Small air cylinders push pins up into pallets. Each needs a stand that raises it from the machine's deck and keeps it on its axis.

- Deck: 12 mm plate, with an 8 mm reamed hole on the axis and two 5.5 mm holes at (11, 11) and (-11, -11) mm.
- Cylinder: 35 mm square. Its foot lies 45 mm above the deck, with an 8 mm centring recess 5 mm deep and M5 threads over the deck's two outer holes.
- Loads: 155 N along the axis, and 40 N sideways at 118 mm above the deck.
- Quantity: 180 a year.

A 45 mm length of 35 mm square 6061 bar does the job. It matches the cylinder's outline, so only the sawn ends and three holes need work, all drilled in a jig. The middle hole is then reamed, since a drill alone cuts too wide and rough to grip a dowel.

The sideways load tips the stand with 40 x 118 = 4.7 N·m. Over half the foot, 17.5 mm, that is about 270 N, which two M5 screws hold easily. They pass through 5.5 mm holes from under the deck into the cylinder, so the stand needs no threads.

Clearance holes don't centre anything. A 7.98 mm bore therefore runs right through and grips one long 8 mm dowel. The dowel's ends enter deck and cylinder, so one pin lines up all three.

The part in CadQuery (millimetres):

```python
"""Lift stand."""

import cadquery as cq

CLEARANCE = {3: 3.4, 4: 4.5, 5: 5.5, 6: 6.6, 8: 9}
TIGHT = 0.02
LIFT_DOWEL = (8, 60)
LIFT_SIDE = 35
LIFT_STAND_H = 45
LIFT_BOLTS = [(-11, -11), (11, 11)]

result = (
    cq.Workplane("XY")
    .box(LIFT_SIDE, LIFT_SIDE, LIFT_STAND_H, centered=(True, True, False))
    .faces(">Z")
    .workplane(origin=(0, 0, LIFT_STAND_H))
    .pushPoints(LIFT_BOLTS)
    .hole(CLEARANCE[5])
    .faces(">Z")
    .workplane(origin=(0, 0, LIFT_STAND_H))
    .hole(LIFT_DOWEL[0] - TIGHT)  # one dowel centres deck, stand and cylinder
)
```
